Two upright rods guide a small lift that raises a heating block in a laboratory instrument. Design the rod.

- It stands on an aluminium bed 10 mm thick. The bed has a seat 10 mm in diameter and 6 mm deep in its top, with a 6.6 mm hole on through.
- A bronze bush runs on it: 12 mm bore, 35 mm long, 20 mm across its lower end. On one of the two rods the bore's upper 12 mm is a slot, 12 mm wide and 13 mm long toward the other rod, so that the warm lift can grow; the 23 mm below it are 13.5 mm round.
- With the lift down, the bush's lower end rests 14 mm above the bed. The stroke is 40 mm.
- The rod provides the hard stop at both ends. If the motor overruns at the top, each rod takes up to 450 N upwards.
- The bush must be lowered on from above after the rod is fixed.
- Clean indoor air with some condensation; a dozen strokes a day; 1,000 rods a year.

Both stops can be part of the rod if the upper one is fitted after the bush. The lower stop is a foot 16 mm in diameter and 14 mm high. The upper one is a bought retaining clip in a groove 9 mm in diameter and 1.15 mm wide, 35 + 40 = 75 mm above the foot.

The running length is 11.96 mm in diameter, which gives the bush 0.04 mm of play, in the slotted one across its slot. Below the foot, a 9.97 x 5 mm spigot centres the rod in its seat. It is shorter than the seat is deep, so the foot's shoulder bears on the bed. An M6 thread, 13 mm deep, takes a screw from below.

At 450 N the 9 mm core under the clip sees 450 / 63.6 = 7 MPa, and the M6 screw about 22 MPa. Strength is no issue, so I choose 303 stainless for easy turning and passivate it against the damp. Every diameter shares one axis, which makes it a lathe part.

The part in OpenSCAD (millimetres):

```openscad
// Guide rod. z = 0 is the spigot's lower end; the bed's top lies at z = 5.

$fn = 96;

TUBE_L = 21;
TUBE_D = 6;
CONE_L = 11;
CONE = 17;
HEADROOM = 15;
NEST_Z = 222;
SLAB = 10;
BED_Z = 66;
POST_D = 16;
POST_THREAD = [6, 13];
SPIGOT = [9.97, 5];
ROD_D = 12;
BUSH_L = 35;
STROKE = 40;
SQUEEZE = 2;
BLOCK_H = 14;
WELL_D = 5.7;
TAPER = tan(CONE / 2);
TUBE_SEAT = CONE_L - (TUBE_D - WELL_D) / 2 / TAPER;
STACK_T = 4;
SINK = [120, 160, 40];
PLATEN_Z = NEST_Z + HEADROOM;
BLOCK_Z = round(PLATEN_Z + SQUEEZE - TUBE_L + TUBE_SEAT - STROKE - BLOCK_H);
SINK_TOP = BLOCK_Z - STACK_T;
SLED_T = 5;
SLED_TOP = SINK_TOP - SINK[2];
CARRIAGE_TOP = SLED_TOP - SLED_T;
THREAD = [[3, 0.5], [4, 0.7], [5, 0.8], [6, 1], [8, 1]];
eps = 0.01;

// Cutter for a blind thread that goes up from z = 0, drilled three pitches deeper.
module tapped(d, depth) {
    pitch = lookup(d, THREAD);
    translate([0, 0, -eps]) {
        cylinder(d = d, h = depth + eps);
        cylinder(d = d - pitch, h = depth + 3 * pitch + eps);
    }
}

// A stepped round piece that stands on z = 0, from [diameter, length] pairs.
module turned(steps, chamfer_by = 0) {
    last = len(steps) - 1;
    z = [for (i = 0, at = 0; i <= last; at = at + steps[i][1], i = i + 1) at];
    top = z[last] + steps[last][1];
    rotate_extrude()
        polygon([
            [0, 0],
            [steps[0][0] / 2 - chamfer_by, 0],
            [steps[0][0] / 2, chamfer_by],
            for (i = [1 : last]) each [[steps[i - 1][0] / 2, z[i]], [steps[i][0] / 2, z[i]]],
            [steps[last][0] / 2, top - chamfer_by],
            [steps[last][0] / 2 - chamfer_by, top],
            [0, top]
        ]);
}

// Cutter for a groove of width w that leaves a core of diameter d.
module groove(d, w) {
    rotate_extrude()
        translate([d / 2, 0])
            square([(POST_D - d) / 2, w]);
}

ROD_FOOT = CARRIAGE_TOP - BUSH_L - BED_Z - SLAB;
CLIP_Z = SPIGOT[1] + ROD_FOOT + BUSH_L + STROKE;
CLIP = [9, 1.15];  // groove for a DIN 6799 clip
ROD_STEPS = [SPIGOT, [POST_D, ROD_FOOT], [ROD_D - 0.04, BUSH_L + STROKE + 4]];

difference() {
    turned(ROD_STEPS, chamfer_by = 0.5);
    translate([0, 0, CLIP_Z]) groove(CLIP[0], CLIP[1]);
    tapped(POST_THREAD[0], POST_THREAD[1]);
}
```
